Under the deck of a hand tile cutter, a 20 mm square tube runs lengthwise and takes the snapping load. At each end of it I need a piece that hands this load to the two bolts of the rail bracket above.

Take the middle of the tube's end face, at the deck's underside, as datum. The bolts are M6, 11.5 mm beyond that face and 49 mm to either side, and come down through 6.6 mm holes in the 2 mm S355 deck. Their washers (12 mm) and nuts go on from below. At worst the tube presses down with 2,100 N and each bolt pulls up with 1,050 N.

You have 29 mm beyond the tube's end, 23 mm below the deck and 100 mm to either side. Site damp. 40,000 a year.

The piece is a short beam, loaded in the middle and held at two points 98 mm apart. A flat strip 20 x 3 mm would see 1,050 x 49 / 30 = 1,700 MPa. An equal angle 20 x 20 x 3 has a section modulus of about 290 mm³ and sees 177 MPa, well inside S355.

It is sawn from stock angle, 130 mm long, which leaves 16 mm beyond each bolt. One leg lies against the deck and takes the bolts. The other hangs down and gives the tube's end a face of its own height to butt on. Both joints are welded, so the steel matches the deck's, and the paint goes on afterwards.

The holes fall midway between the upright and the leg's edge, so a 12 mm washer clears the upright by 2.5 mm. It doesn't clear the root radius of rolled angle, about 3.5 mm: the washer's edge lies 1 mm onto it and is lifted by 0.15 mm. So I ask the rail bracket's designer to change the washers on these bolts to the small 11 mm size (ISO 7092), which the radius lifts by only 0.04 mm. They are just as thick, so the bolts stay as they are. The holes are 7 mm, a little wider than the deck's, so that a small error in welding doesn't block a bolt.

CAD program (CadQuery, mm):

```python
"""Cross member, drawn upside down: the origin is the brief's datum, y points away from the tube and z down from the deck.
An equal angle along x; the leg along y lies against the deck, the tube (the spine) butts on the other."""

import cadquery as cq

SPINE_L = 748
CROSS_W, CROSS_T, CROSS_L, CROSS_HOLE = 20, 3, 130, 7
CROSS_ROOT_R = 3.5  # of rolled angle; the bolts' 12 mm washers ride up on it, the 11 mm ones asked for all but clear it
RAIL_Y = 49
BRACKET_X = 379
BOLT_Z = 6.5
CROSS_HOLE_Y = BRACKET_X + BOLT_Z - SPINE_L / 2

cross = (
    cq.Workplane("YZ")
    .polyline([
        (0, 0),
        (CROSS_W, 0),
        (CROSS_W, CROSS_T),
        (CROSS_T, CROSS_T),
        (CROSS_T, CROSS_W),
        (0, CROSS_W),
    ])
    .close()
    .extrude(CROSS_L / 2, both=True)
    .edges(cq.NearestToPointSelector((0, CROSS_T, CROSS_T)))
    .fillet(CROSS_ROOT_R)
)

holes = (
    cq.Workplane("XY")
    .pushPoints([(-RAIL_Y, CROSS_HOLE_Y), (RAIL_Y, CROSS_HOLE_Y)])
    .circle(CROSS_HOLE / 2)
    .extrude(CROSS_T)
)

result = cross.cut(holes)
```
